Two upright walls, 588 mm apart, form the spine of a warehouse robot's base. y runs from the drive axle to the tail, z from the floor.

- Mast feet rest on it at z = 214, y 106 to 326. Deck bars cross at that height at y = -560 and 85.
- The 4 mm floor meets it at z = 35, over y ±450. Beyond, it stands on end plates with tops at z = 130.
- A drive gearbox 88 mm across passes through at (0, 100), rises and falls 10 mm, and is lowered in from above.
- Suspension pins with 16 mm necks sit at (-200, 85) and (-130, 85), in line with an outer plate.
- A lift bearing has a 62 mm pilot at (178, 150) and four M5 screws on a 75 mm circle; a gearbox restraint has an M8 screw at (290, 150).
- Cables cross ahead of and behind the wheel.
- The laden robot weighs 470 kg. The outer plate, unbroken at the axle, shares the load.
- 400 a year.

Nearly everything on this plate is an outline or a hole, so it is laser-cut from 6 mm S235, which welds well and gives M5 a full diameter of thread.

The gearbox comes from above, so its way is open at the top: 116 mm wide, down to z = 43. At its lowest the gearbox reaches z = 100 - 44 - 10 = 46, which leaves 3 mm. Only 13 mm of web remains underneath. That is the weak section, and the unbroken outer plate has to carry the bending there. The way's lower corners have a 15 mm radius.

Both pin holes are reamed after welding, in line with the outer plate, because weld shrinkage would otherwise tilt the pins. Cut at the necks' full 16 mm, they would leave the reamer nothing to cut. So the laser cuts them at 14 mm, to be bored out in line and then reamed to 16 mm. I ask the outer plate's designer to cut the 20 mm pin holes in that plate and its pad at 18 mm, so that both plates are bored in one setting. The bearing's hole is 62.3 mm, an easy fit with 0.3 mm of play on its pilot. Two 70 mm holes at y = -390 and 380 pass the cables. The ends step up to z = 130 to sit on the end plates, and the tail end slopes down.

The part in CadQuery (millimetres):

```python
"""Inner web."""

from math import cos, radians, sin
import cadquery as cq

CLEAR = {2: 2.6, 3: 3.4, 4: 4.5, 5: 5.5, 6: 6.6, 8: 9, 10: 11, 16: 16.5, 22: 22.5}


def ring(diameter, count, u=0, v=0, start=45):
    return [(u + diameter / 2 * cos(a), v + diameter / 2 * sin(a)) for a in (radians(start + 360 * k / count) for k in range(count))]


SKIRT_Z = 30
LEDGE_Z = 130
END_Y = 450
WEB_WAYS = [(-390, 150), (380, 150)]
PLATE = 6
WEB_TOP = 214
PIVOT = (-200, 85)
STOP_PIN = (-130, 85)
PIN_NECK = 16
PIN_STOCK = 2  # left in the pin holes, which are bored in line and reamed to the necks' size after welding
SHAFT_Y = 178
SHAFT_Z = 150
HOUSING_BOSS = 62
HOUSING_HOLES = ring(75, 4, SHAFT_Y, SHAFT_Z, start=0)
TORQUE_PIN = (SHAFT_Y + 112, SHAFT_Z)

motor_way = (
    cq.Workplane("YZ")
    .center(0, (43 + WEB_TOP) / 2)
    .rect(2 * 58, WEB_TOP - 43)
    .extrude(PLATE)
    .edges("|X and <Z")
    .fillet(15)
)

web = (
    cq.Workplane("YZ")
    .polyline([(-END_Y, SKIRT_Z), (END_Y, SKIRT_Z), (END_Y, LEDGE_Z), (620, LEDGE_Z), (620, 150), (470, WEB_TOP),
               (-590, WEB_TOP), (-590, LEDGE_Z), (-END_Y, LEDGE_Z)])
    .close()
    .extrude(PLATE)
    .cut(motor_way)
)

web = (
    web.faces(">X").workplane(origin=(0, 0, 0))
    .pushPoints([PIVOT, STOP_PIN]).hole(PIN_NECK - PIN_STOCK)
    .pushPoints([(SHAFT_Y, SHAFT_Z)]).hole(HOUSING_BOSS + 0.3)
    .pushPoints(HOUSING_HOLES).hole(5)
    .pushPoints([TORQUE_PIN]).hole(CLEAR[8])
    .pushPoints(WEB_WAYS).hole(70)
)

result = web
```
